This housing joins bearing, gear and motor of a leg joint to the link's carrier plate, and passes 140 N m. Datum: joint axis, z outward from the plate's inner face. Each circle of screws starts at 0°, except the gear ring's.

- Plate: 8 mm thick, bore 82, eight M4 screws on 93 whose tips reach z 14, and a 4 mm dowel on the same circle at −67.5°.
- Bearing cap: bore 82 from z −8 to −1, eight M4 on 74; its lip presses on the bearing at z −8.
- Crossed roller bearing: 65 outside, z −8 to 2. Its outer ring must be clamped.
- Gear ring: 85 outside, lower face at z 26.8, twelve M4 on 75, the first at 15°, because the motor's brake pin passes between two of their heads at −90°. Its cup, 63.5 across, turns below it, down to z 5.
- Motor housing: lands at z 31, six M3 on 95.
- Four cable cores, up to 2 mm thick, must pass round the outside, under a cover of 105 mm inside diameter.

160 a year.

Every fit here is round and on one axis, so the piece is turned, from both ends, then drilled and tapped. 7075 suits the many short threads.

One spigot, 81.96 mm, centres both plate and cap. The bearing's bore is 9.9 mm deep for a 10 mm ring, which therefore stands 0.1 proud and is nipped by the cap. The gear ring sits 4.2 mm deep in an 85.02 mm seat. Its twelve screws share 140 / 0.0375 = 3.7 kN, about 310 N each, by friction.

The flange is 102 mm across, which leaves only 1.5 mm under the cover. The cores therefore lie side by side in a groove 10 mm wide and 10 deep. Its floor, at 82 mm diameter, leaves 1.5 mm of metal outside the gear ring's threads, so it can't go much deeper. The plate's threads run through into the groove, 6 mm long.

CAD program (build123d, mm):

```python
"""Gear housing."""

import math
from build123d import *

CARRIER_T = 8
GEAR_OD = 85
GEAR_PCD = 75
GEAR_N = 12
GEAR_CUP = 21.8
ROLL_OD = 65
ROLL_B = 10
ROLL_Z = -8
CUP_Z = 5
SPLINE_Z = CUP_Z + GEAR_CUP
SPIGOT_D = 82
FLANGE_D = 102
HOUSING_TOP = 31
SHOULDER_D = 57
CARRIER_PCD = 93
CAP_PCD = 74
MOTOR_PCD = 95
DOWEL_SLIP = 4.05
CABLE_GROOVE = (82, 14, 24)  # diameter, from, to
GEAR_HOUSING = (ROLL_Z + 0.1, [(SPIGOT_D - 0.04, CARRIER_T), (FLANGE_D, HOUSING_TOP)],
                [(ROLL_OD, ROLL_Z + ROLL_B), (SHOULDER_D, CUP_Z - 1), (66, SPLINE_Z), (GEAR_OD + 0.02, HOUSING_TOP)])
PITCH = {2.5: 0.45, 3: 0.5, 4: 0.7, 5: 0.8, 6: 1, 10: 0.75, 12: 1.75}
TAP_DRILL = {2.5: 2.05, 3: 2.5, 4: 3.3, 5: 4.2, 6: 5, 12: 10.2}
EDGE = 0.4  # lead-in on turned edges


def sin(degrees):
    return math.sin(math.radians(degrees))


def cos(degrees):
    return math.cos(math.radians(degrees))


def circle(pcd, count, start=0):
    return [(pcd / 2 * cos(start + 360 * k / count), pcd / 2 * sin(start + 360 * k / count)) for k in range(count)]


def bore(points, d, z0, z1):
    """Round holes along z, from z0 to z1."""
    with Locations(*[(x, y, (z0 + z1) / 2) for x, y in points]):
        Cylinder(d / 2, abs(z1 - z0), mode=Mode.SUBTRACT)


def blind_thread(points, d, z0, z1):
    """A thread from the face at z0 to z1, drilled three pitches deeper."""
    bore(points, d, z0, z1)
    bore(points, TAP_DRILL[d], z0, z1 + math.copysign(3 * PITCH[d], z1 - z0))


def contour(low, steps, outside):
    """(r, z) along a stepped round face, with a lead-in on each edge that stands out."""
    way = 1 if outside else -1
    points = []
    for k, (d, top) in enumerate(steps):
        bottom = steps[k - 1][1] if k else low
        first = k == 0 or way * (d - steps[k - 1][0]) > 0
        last = k == len(steps) - 1 or way * (d - steps[k + 1][0]) > 0
        edge = min(EDGE, (top - bottom) / 4)
        rise = way * (d - steps[k - 1][0]) / 2 if k and first else math.inf
        if rise < 1.5 * EDGE:  # so low a step is all lead-in
            points.append((d / 2, bottom + rise))
        else:
            points += [(d / 2 - way * edge, bottom), (d / 2, bottom + edge)] if first else [(d / 2, bottom)]
        points += [(d / 2, top - edge), (d / 2 - way * edge, top)] if last else [(d / 2, top)]
    return points


def section(points):
    with BuildSketch(Plane.XZ) as sketch:
        with BuildLine():
            Polyline(*points, close=True)
        make_face()
    return sketch.sketch


def half_section(turned):
    low, outside, inside = turned
    back = contour(low, inside, False) if inside else [(0, low), (0, outside[-1][1])]
    return section(contour(low, outside, True) + back[::-1])


def ring_section(inner_d, outer_d, z0, z1):
    return section([(inner_d / 2, z0), (outer_d / 2, z0), (outer_d / 2, z1), (inner_d / 2, z1)])


SPLINE_SCREWS = circle(GEAR_PCD, GEAR_N, 180 / GEAR_N)  # the brake's pin passes between two heads
CLOCK_DOWEL = circle(CARRIER_PCD, 1, -67.5)  # gear housing, carrier and bearing cap go together in one position only

low = GEAR_HOUSING[0]
with BuildPart() as housing:
    revolve(half_section(GEAR_HOUSING), Axis.Z)
    revolve(ring_section(CABLE_GROOVE[0], FLANGE_D + 1, *CABLE_GROOVE[1:]), Axis.Z, mode=Mode.SUBTRACT)
    blind_thread(circle(CAP_PCD, 8), 4, low, low + 9)
    blind_thread(SPLINE_SCREWS, 4, SPLINE_Z, SPLINE_Z - 11)
    bore(circle(CARRIER_PCD, 8), 4, CARRIER_T, CABLE_GROOVE[1])
    bore(CLOCK_DOWEL, DOWEL_SLIP, CARRIER_T, CABLE_GROOVE[1])
    bore(circle(MOTOR_PCD, 6), 3, CABLE_GROOVE[2], HOUSING_TOP)

result = housing.part
```
